The travel motor of our pipe crawler has to come out to the rear, with its 24 mm pinion on, while the gear cover stays closed. Design the piece that carries it.

The gear cover is 37 mm thick, with a 48 mm bore right through and an M5 thread in its rear face 30 mm to either side of the bore's axis. The gearhead is 42 mm in diameter and 50 long, with a 25 mm pilot 2 mm high and four M4 threads on a 35 mm circle. Its mounting face belongs 8 mm behind the cover's front face, and the pinion turns just ahead of that front face. Behind the cover, from 17 mm above the axis upward, a bracket leaves only a 26 mm radius free.

The gearhead's peak torque is 15 N m. Gear grease is on one side, workshop dust on the other. Quantity: 150 a year.

A cup that fills the cover's bore does the job: it goes in from behind and centres the motor on the gears. I mill it from 6061-T6 and anodise it.

The spigot is 47.96 mm, a sliding fit in the 48 mm bore, and 37 mm long. Inside, a 43 mm bore clears the gearhead by 0.5 mm all round and leaves a wall of about 2.5 mm, which the cover supports. The floor is 8 mm thick, which puts the gearhead's face where it belongs. It has a 25 mm hole for the pilot and four counterbores from the gear side, 4.5 mm deep, so the M4 heads stay below the face beside the pinion.

The rear flange is 6 mm thick and 25 mm in radius, inside the bracket's 26. Two ears reach sideways to the M5 threads. At 15 N m each screw takes 15 / 0.06 = 250 N, which its clamping friction can hold.

The model, in build123d:

```python
"""Motor cup. Carries the travel motor in the gear cover's bore; z runs back from the gear room."""

import math
from build123d import *

LENGTH = 140
SPLIT = 102.5
GASKET = 0.5
GEAR_COVER = LENGTH - SPLIT - GASKET
MOTOR_WALL = 8
GEARHEAD_D = 42
GEARHEAD_PILOT = 25
GEARHEAD_SCREWS = [(x * 17.5 / math.sqrt(2), z * 17.5 / math.sqrt(2)) for x in (-1, 1) for z in (-1, 1)]
MOTOR_CUP, MOTOR_RIM, MOTOR_EAR, MOTOR_EAR_X, MOTOR_EAR_T = 48, 25, 6.5, 30, 6  # motor and pinion come out to the rear in their cup
CLEARANCE = {3: 3.4, 4: 4.5, 5: 5.5, 6: 6.6}
COUNTERBORE = {3: 6.5, 4: 8, 5: 9.5}
RIGHT = (1, 0, 0)
BACK = (0, 1, 0)
DOWN = (0, 0, -1)
UP = (0, 0, 1)
ABOVE, BELOW = (Align.CENTER, Align.CENTER, Align.MIN), (Align.CENTER, Align.CENTER, Align.MAX)
CUT = Mode.SUBTRACT


def level(z):
    return Plane.XY.offset(z)


def seat(point, way, x_dir=None):
    """A place whose z looks along way."""
    return Plane(point, x_dir=x_dir or (BACK if way[0] else RIGHT), z_dir=way).location


def on(way, points):
    return Locations(*[seat(p, way) for p in points])


def polar(r, angle):
    return r * math.cos(math.radians(angle)), r * math.sin(math.radians(angle))


def hole(d, depth, lead=0):
    Cylinder(d / 2, depth, align=BELOW, mode=CUT)
    if lead:
        Cone(d / 2, d / 2 + lead, lead, align=BELOW, mode=CUT)


def counterbored(d, depth, sink):
    hole(CLEARANCE[d], depth)
    hole(COUNTERBORE[d], sink)


r, slant = MOTOR_CUP / 2 - 0.02, math.degrees(math.acos((MOTOR_RIM - MOTOR_EAR) / MOTOR_EAR_X))
(a, b), (c, d) = polar(MOTOR_RIM, slant), polar(MOTOR_EAR, slant)
half, ears = [(a, -b), (MOTOR_EAR_X + c, -d), (MOTOR_EAR_X + c, d), (a, b)], [(s * MOTOR_EAR_X, 0) for s in (-1, 1)]
with BuildPart() as cup:
    Cylinder(r, GEAR_COVER, align=ABOVE)
    with BuildSketch(level(GEAR_COVER)):
        Circle(MOTOR_RIM)
        Polygon(*half, *[(-x, -y) for x, y in half], align=None)
        with Locations(*ears):
            Circle(MOTOR_EAR)
            Circle(CLEARANCE[5] / 2, mode=CUT)
    extrude(amount=MOTOR_EAR_T)
    with on(UP, [(0, 0, GEAR_COVER + MOTOR_EAR_T)]):
        hole(GEARHEAD_D + 1, GEAR_COVER + MOTOR_EAR_T - MOTOR_WALL, 0.5)
    with on(UP, [(0, 0, MOTOR_WALL)]):
        hole(GEARHEAD_PILOT, MOTOR_WALL, 0.3)
    with on(DOWN, [(x, y, 0) for x, y in GEARHEAD_SCREWS]):
        counterbored(4, MOTOR_WALL, 4.5)

result = cup.part
```
